The motor of a cabinet compressor also has to blow 0.13 m³/s of cabinet air through an oil cooler. Design the wheel for it, 1,500 a year.

Distances run outward from the face of the motor's belt pulley.

- Pulley: a recess of 70, 2 deep, and three M6 threads on an 84 circle. The screws of its taper bush lie within 63.5 and must stay in reach.
- Duct: its sheet wall lies at 26.4 to 27.6, with a 180 opening on the motor's axis. The air enters there and leaves upward inside the duct.
- Room in the duct: the far wall is at 148, the nearest side wall 160 from the axis and the floor 183 below it. The motor can shift 15 up or down.
- Belt changes: a slack belt, 10 x 8 in section, must pass between the duct's sheet and the wheel without the wheel coming off.
- Speed: 2,900 rpm, clockwise as one looks at the pulley's face from the duct.

The wheel must sit inside the duct while its drive is outside. A hollow cone therefore reaches through the opening and carries an open radial wheel of 250 at its far end.

- **Inlet.** The cone is about 115 thick where it passes the sheet. That leaves 0.015 m² of the 180 opening, so 0.13 m³/s enters at about 9 m/s.
- **Blades.** Eleven backward-curved blades, 48 high, stand on the disc and end 12.4 from the sheet. The belt passes through that gap.
- **Moulding.** Glass-filled nylon gives cone, disc and blades in one shot. The blades stand on one side of the disc only and thin from 3 at the root to 1.8, so they draw straight out of the mould. The root is also where spinning bends them most.
- **Mounting.** A 69.8 spigot centres the wheel in the pulley. The screw holes are 8.7, for steel sleeves that take the clamping force, under which nylon would creep. The 65 bore leaves the bush's screws in reach.

CAD program (CadQuery, mm):

```python
"""Cooling fan. Open radial wheel with backward-curved blades, on a cone that reaches through the duct's eye.

z = 0 is the pulley's face, and outward is -z.
"""

from math import cos, radians, sin
import cadquery as cq


def polar(r, angle):
    return r * cos(radians(angle)), r * sin(radians(angle))


FAN_D, FAN_L, FAN_WALL, FAN_PILOT, FAN_CONE, FAN_BLADES = 250, 92, 4, 70, (108, 132), 11
BLADE_H = 48  # leaves 12.4 to the duct's wall, where a belt of 10 x 8 passes when it is changed
FAN_HOLES, FAN_SLEEVE = [polar(42, a) for a in (90, 210, 330)], (6.6, 8.5, FAN_WALL)


def turned(profile):
    """A closed profile of (diameter, z) or (diameter, z, corner radius), revolved about z."""
    points = [(d / 2, z) for d, z, *_ in profile]
    section = cq.Sketch().polygon([*points, points[0]])
    for d, z, r in (corner for corner in profile if len(corner) == 3):
        section.reset().vertices(cq.selectors.NearestToPointSelector((d / 2, z, 0))).fillet(r)
    return cq.Workplane("XZ").placeSketch(section.reset()).revolve(360, (0, 0), (0, 1))


(hub_d, cone_d), disc = FAN_CONE, FAN_WALL - FAN_L
camber = [cq.Vector(*p) for p in (polar(86, 0), polar(104, -13), polar(FAN_D / 2 - 3, -24))]


def blade_section(z, thick):
    """The camber line at that z, thickened, with round ends."""
    arc = cq.Edge.makeThreePointArc(*camber)
    centre = arc.arcCenter()
    outer = [p + (p - centre).normalized() * (thick / 2) for p in camber]
    inner = [p - (p - centre).normalized() * (thick / 2) for p in camber]
    start = camber[0] - arc.tangentAt(0).normalized() * (thick / 2)
    end = camber[2] + arc.tangentAt(1).normalized() * (thick / 2)
    return (
        cq.Workplane("XY", origin=(0, 0, z))
        .moveTo(outer[0].x, outer[0].y)
        .threePointArc(outer[1], outer[2])
        .threePointArc(end, inner[2])
        .threePointArc(inner[1], inner[0])
        .threePointArc(start, outer[0])
        .close()
        .val()
    )


blade = cq.Workplane(obj=cq.Solid.makeLoft([blade_section(disc, 3), blade_section(disc + BLADE_H, 1.8)], True))

fan = turned([(64.6, 1.5), (FAN_PILOT - 0.2, 1.5), (FAN_PILOT - 0.2, -0.8, 0.8), (FAN_PILOT + 2.6, -0.8, 0.8), (FAN_PILOT + 4.4, 0), (hub_d, 0, 5),
              (cone_d, disc, 3), (FAN_D, disc), (FAN_D - 0.2, -FAN_L), (cone_d - 7, -FAN_L, 7), (hub_d - 7, -FAN_WALL, 2), (65, -FAN_WALL)])
for i in range(FAN_BLADES):
    fan = fan.union(blade.rotate((0, 0, 0), (0, 0, 1), i * 360 / FAN_BLADES))
fan = fan.edges().filter(lambda e: abs(e.Center().z - disc) < 0.01 and e.Length() < FAN_D).fillet(1.2)

holes = cq.Workplane("XY").pushPoints(FAN_HOLES).circle((FAN_SLEEVE[1] + 0.2) / 2).extrude(-FAN_WALL)
result = fan.cut(holes)
```
